Two of these, one at each side, carry the lid of a hot plate: 600 a year.

Datum: the lid's pivot; x to the rear, y up.
- A pivot pin at (0, 0) and a stop pin at (15.45, −4.14), both 6 mm, are welded in from the outer face.
- Two M4 screws at (−143, −26) and (−31, −26) clamp the part beside a tray. When the lid is fitted, it must be possible to shift the part until the lid seats on its rim.
- A guard surrounds the tray. Its rim has its top at y = −9 and runs from x = −1 to its rear face at x = 7. The part must rise inside the rim and pass back over it.
- Sideways there are 6 mm between the tray's shim and the guard's rim.
- Worst load: a push on the open lid, 9 N m through the two pins of one side.
- Near 100 °C or more, solvent vapour.

The path up inside the guard and back over its rim is awkward to bend but simple to cut, so the bracket is a flat laser-cut plate. Stainless 304 welds to the pins. The same plate serves both sides, with the pins on opposite faces.

It is 4 mm thick in the 6 mm space. The neck rises 1.5 mm inside the rim's edge, and the arm passes 1.5 mm above it. At the pivot the arm is 21.5 high; less the pin's hole, 9 N m gives about 38 MPa.

The pin holes are 6.1 mm, close enough to hold the pins square for welding. A boss of R8 surrounds the stop pin and hangs down behind the guard.

The screw holes are 5.5 mm, which gives 0.75 mm of shift all round. All of it can be used. The boss comes furthest forward above the guard; level with the guard's top, at y = −9, it is 2.1 mm behind it. The tightest place is the R3 corner between neck and arm, 0.88 mm from the rim's edge.

The model, in build123d:

```python
"""Hinge bracket. About the pivot; it rises inside the guard and reaches back over its rim."""

from build123d import *

THIN = 1
SEAM = 0.1
BASE_H = 105
FOOT_H = 20
POST_H = 17
HEAD, TRAY_H = 270, 46
GUARD = 300
GUARD_H = 34
GUARD_RIM = 8
GUARD_DROP = 6
GUARD_SCREWS = 224
PIVOT, STOP_R, LID_OPENS = (8, 3), 16, 105  # the pivot counts from the tray's rear rim
BRACKET_T = 4
BRACKET_EDGE = 8
BRACKET_TOP = 14
BRACKET_ROOM = 1.5
PIN_D = 6
CLEAR = {3: 3.4, 4: 4.5, 5: 5.5}
BASE_Z = FOOT_H + BASE_H
SHIELD_Z = BASE_Z + POST_H
TRAY_Z = SHIELD_Z + THIN + POST_H
RIM_Z = TRAY_Z + TRAY_H
GUARD_Z = RIM_Z - GUARD_DROP - GUARD_H / 2
STOP = Rot(0, 0, -LID_OPENS) * Pos(0, STOP_R)

front, level = -HEAD / 2 - PIVOT[0], GUARD_Z - RIM_Z - PIVOT[1]
neck, throat = front + GUARD / 2 - GUARD_RIM - BRACKET_ROOM, BRACKET_ROOM - GUARD_DROP - PIVOT[1]
nose, sole, tail = front - BRACKET_EDGE, level - BRACKET_EDGE, STOP.position.X + BRACKET_EDGE - 1
with BuildPart() as bracket:
    with BuildSketch() as outline:
        Polygon((nose, sole), (neck, sole), (neck, throat), (tail, throat), (tail, BRACKET_TOP),
                (front + GUARD_SCREWS / 2, BRACKET_TOP), (nose, level + BRACKET_EDGE), align=None)
        fillet(outline.vertices(), 3)
        with Locations(STOP):
            Circle(BRACKET_EDGE)
        with Locations(STOP, (0, 0)):
            Circle((PIN_D + SEAM) / 2, mode=Mode.SUBTRACT)
        with Locations((front, level), (front + GUARD_SCREWS / 2, level)):
            Circle(CLEAR[5] / 2, mode=Mode.SUBTRACT)  # room to set the lid on its rim
    extrude(amount=BRACKET_T)

result = bracket.part
```
